Please design the piece that keeps a battery in place inside a lift carriage. The pack weighs 1.4 kg and measures 190 mm across, 66 mm deep and 72 mm high. It stands on a 10 mm floor plate. Two ribs on its top, 2 mm high, run across the pack with 32.2 mm between them; the part bears there.

From the middle of that track, the floor has countersunk holes for M4 screws 108 mm to either side, driven from below. For service the screws come out and the pack slides to the rear together with whatever holds it, so nothing may stay fixed to the floor.

A van ride or a door sill can throw the pack upward at 10 g, about 137 N. 120 a year.

A folded top hat does this in one piece: over the pack, down both sides and out to two feet. It is 32 mm wide, so it drops between the ribs, and they carry it along when the pack is drawn out. Inside it is 191 mm wide, half a millimetre clear at each end, and its top lies on the pack at 72 mm.

At 10 g each foot pulls with 69 N, 11 mm from the upright wall. That bends a section of 32 × 1.5 mm to about 63 MPa, well inside what 5052-H32 bears. The same sheet folds cleanly at a 1.5 mm radius.

The screws come from below, where nobody can hold a nut inside. Each foot therefore has a 5.4 mm hole for a self-clinching M4 nut. The feet end 8 mm beyond the holes. Anodising protects the bare metal.

The model, in CadQuery:

```python
"""Battery strap."""

import cadquery as cq

SIDES = {1: "left", -1: "right"}
CLINCH = {4: (5.4, 7.9), 5: (6.4, 8.7)}  # self-clinching nuts: hole and body
HOOD_T = 1.5
BATTERY = (190, 66, 72)
STRAP_W = 32
STRAP_SCREW = 108


def both_sides(half):
    return half + [(-x, z) for x, z in half[::-1]]


def make_battery_strap():
    t = HOOD_T
    x = BATTERY[0] / 2 + 0.5
    end = STRAP_SCREW + 8
    outside = both_sides([(end, t), (x + t, t), (x + t, BATTERY[2] + t)])
    inside = both_sides([(end, 0), (x, 0), (x, BATTERY[2])])
    strap = cq.Workplane("XZ").polyline(outside + inside[::-1]).close().extrude(STRAP_W / 2, both=True)

    # bends: inner radius t, outer radius 2 t
    strap = strap.edges("|Y").edges("not (<X or >X)").edges("not (<Z or >Z)").fillet(t)
    strap = strap.edges("|Y").edges("not (<X or >X)").edges("<Z or >Z").fillet(2 * t)

    holes = (
        cq.Workplane("XY")
        .pushPoints([(s * STRAP_SCREW, 0) for s in SIDES])
        .circle(CLINCH[4][0] / 2)
        .extrude(t)
    )
    return strap.cut(holes)


result = make_battery_strap()
```
